Two arms carry each bumper of a 330 kg robot chassis. Each arm bridges 60 mm between a steel mounting plate, 25 mm high, and a 25 mm square bumper tube, 600 mm long; the arms stand 80 mm to either side of the middle. The plate's two M8 cap screws, heads 13 mm across, lie 35 and 119 mm from the middle, and a long key must reach them from the front. A sensor lead in an 8 mm conduit runs straight from bumper to plate, 84 mm from the middle. At worst the drive pushes the bumper's end against a post with 1.3 kN. Needed: 600 a year, outdoors.

With the post at the very end, 300 mm out, the nearer arm takes 1.3 x 380 / 160 = 3.1 kN in compression. That is little for steel, so the screws and the lead decide the shape.

I take a rectangular S235 tube, 50 wide, 20 high and 2 mm thick, simply sawn to 60 mm. Its section of about 257 mm² sees 12 MPa from that thrust. Being welded at both ends, the arm also bends. Even if the nearer one held the bumper alone, it would take 1.3 kN x 220 mm = 286 N m on a section modulus of about 3000 mm³, or 95 MPa, and 5 MPa of thrust: 100 MPa in all, against a yield strength of 235. It covers 55 to 105 mm from the middle, so it passes the outer screw head by 7.5 mm and the inner one by 13.5, and the key has a free way. Being hollow, it lets the conduit run inside, where 16 mm of height is free; a solid bar would need a long hole.

At 20 mm high it leaves a 2.5 mm ledge above and below on the plate for the weld. Both ends are square cuts, and the arm is powder coated together with the bumper.

CAD program (build123d, mm):

```python
"""Bumper arm."""

from build123d import *

TUBE, TUBE_WALL, TUBE_R = 25, 2, 3
END_X = 617.5
FRAME_X = END_X + TUBE / 2
BUMPER_X = 708.5
BUMPER_ARM = (50, 20)
BUMPER_PLATE_T = 6


def tube(length, width=TUBE, height=TUBE):
    """Welded steel tube along x, about its middle."""
    with BuildPart(mode=Mode.PRIVATE) as bar:
        with BuildSketch(Plane.YZ):
            RectangleRounded(width, height, TUBE_R)
            RectangleRounded(width - 2 * TUBE_WALL, height - 2 * TUBE_WALL, TUBE_R - TUBE_WALL, mode=Mode.SUBTRACT)
        extrude(amount=length / 2, both=True)
    return bar.part


BUMPER_ARM_L = BUMPER_X - TUBE / 2 - FRAME_X - BUMPER_PLATE_T

result = tube(BUMPER_ARM_L, *BUMPER_ARM)
```
